This part carries a toothed belt pulley beside a worm gearbox with a hollow output, and turns an encoder at its far end. Measure from the pulley's middle. The pulley's bore, 25 H7 with an 8 mm keyway, runs from -33 to 19 mm. The gearbox sleeve, with the same bore and keyway and 40 mm across outside, runs from 37.5 to 129.5 mm, and the opening in front of it is 70 mm across. The encoder's coupling has a 10 mm bore from 139 to 154 mm. Assembly is from the pulley side. The belt pulls sideways with 1,800 N and the torque peaks at 64 N m, reversing on every stroke, at up to 140 rpm. We build 60 machines a year with one in each.

The pulley overhangs, so bending peaks at the mouth of the gearbox sleeve: 1,800 × 37.5/1,530 mm³ = 44 MPa on a 25 mm shaft. C45 takes that easily. The key works harder: 64 N m at 12.5 mm radius is 5,100 N on 32 × 3 mm of flank, 53 MPa, so both keys are 40 mm long.

A 32 mm collar fills the space from 19 to 37.5 mm. It sets the pulley's place and stops the shaft against the sleeve. A circlip beyond the sleeve and another beyond the pulley's hub hold everything against it, so no end needs a thread.

The shaft is turned from bar, from both ends because of the collar, and the two keyseats are milled in line. The seats are 0.02 mm under 25 mm, so they slide by hand. The end steps down to 10 mm for the coupling and carries a small centre hole. Oil protects it.

The part in FreeCAD (millimetres):

```python
"""Drive shaft."""

import math
import FreeCAD as App
import Part
from FreeCAD import Vector

PULLEY_W = 38
PULLEY_HUB = 14
SHAFT_D = 25
SHAFT_PLAY = 0.02
KEY_W = 8
KEY_L = 40
KEY_SEAT = 4
KEY_X = -11
BRACKET_X = 32
BRACKET_T = 8
BOX_W = 87
BOX_SLEEVE = 92
BOX_X = BRACKET_X + BRACKET_T + BOX_W / 2
SHAFT_START, COLLAR_D, STUB_START, STUB_END, STUB_D = -39, 32, 135, 152, 10
CLIP_X = BOX_X + BOX_SLEEVE / 2 + 0.2
CLIP_GROOVE_D = 23.9
CLIP_GROOVE_W = 1.3
PULLEY_CLIP_X = -PULLEY_W / 2 - PULLEY_HUB - 0.1 - CLIP_GROOVE_W


def turned(corners):
    """A section (radius, z) revolved about z."""
    points = [Vector(r, 0, z) for r, z in corners]
    face = Part.Face(Part.makePolygon(points + points[:1]))
    return face.revolve(Vector(0, 0, 0), Vector(0, 0, 1), 360)


def keyseats(*middles):
    seats = []
    x = SHAFT_D / 2 - KEY_SEAT
    r = KEY_W / 2
    for z in middles:
        low, high = z - KEY_L / 2 + r, z + KEY_L / 2 - r
        seat = Part.Wire([
            Part.LineSegment(Vector(x, r, low), Vector(x, r, high)).toShape(),
            Part.Arc(Vector(x, r, high), Vector(x, 0, high + r), Vector(x, -r, high)).toShape(),
            Part.LineSegment(Vector(x, -r, high), Vector(x, -r, low)).toShape(),
            Part.Arc(Vector(x, -r, low), Vector(x, 0, low - r), Vector(x, r, low)).toShape(),
        ])
        seats.append(Part.Face(seat).extrude(Vector(KEY_SEAT, 0, 0)))
    return seats


SHAFT_R = (SHAFT_D - SHAFT_PLAY) / 2
CENTRE_DEPTH = 2.5
STUB_R = (STUB_D - SHAFT_PLAY) / 2
COLLAR = (PULLEY_W / 2, BOX_X - BOX_SLEEVE / 2)
DRIVE_SHAFT = [(SHAFT_R - 1, SHAFT_START), (SHAFT_R, SHAFT_START + 1), (SHAFT_R, COLLAR[0]), (COLLAR_D / 2 - 0.5, COLLAR[0]), (COLLAR_D / 2, COLLAR[0] + 0.5),
               (COLLAR_D / 2, COLLAR[1] - 0.5), (COLLAR_D / 2 - 0.5, COLLAR[1]), (SHAFT_R, COLLAR[1]), (SHAFT_R, STUB_START - 1), (SHAFT_R - 1, STUB_START),
               (STUB_R, STUB_START), (STUB_R, STUB_END - 0.5), (STUB_R - 0.5, STUB_END)]


def centre_hole(z):
    return Part.makeCone(0, CENTRE_DEPTH * math.tan(math.pi / 6), CENTRE_DEPTH, Vector(0, 0, z - CENTRE_DEPTH))


part = turned([(0, SHAFT_START), *DRIVE_SHAFT, (0, STUB_END)])
part = part.cut(centre_hole(STUB_END))
for z in (CLIP_X, PULLEY_CLIP_X):
    part = part.cut(turned([(CLIP_GROOVE_D / 2, z), (SHAFT_D, z), (SHAFT_D, z + CLIP_GROOVE_W), (CLIP_GROOVE_D / 2, z + CLIP_GROOVE_W)]))
for seat in keyseats(KEY_X, BOX_X):
    part = part.cut(seat)

result = part.removeSplitter()
Part.show(result)
```
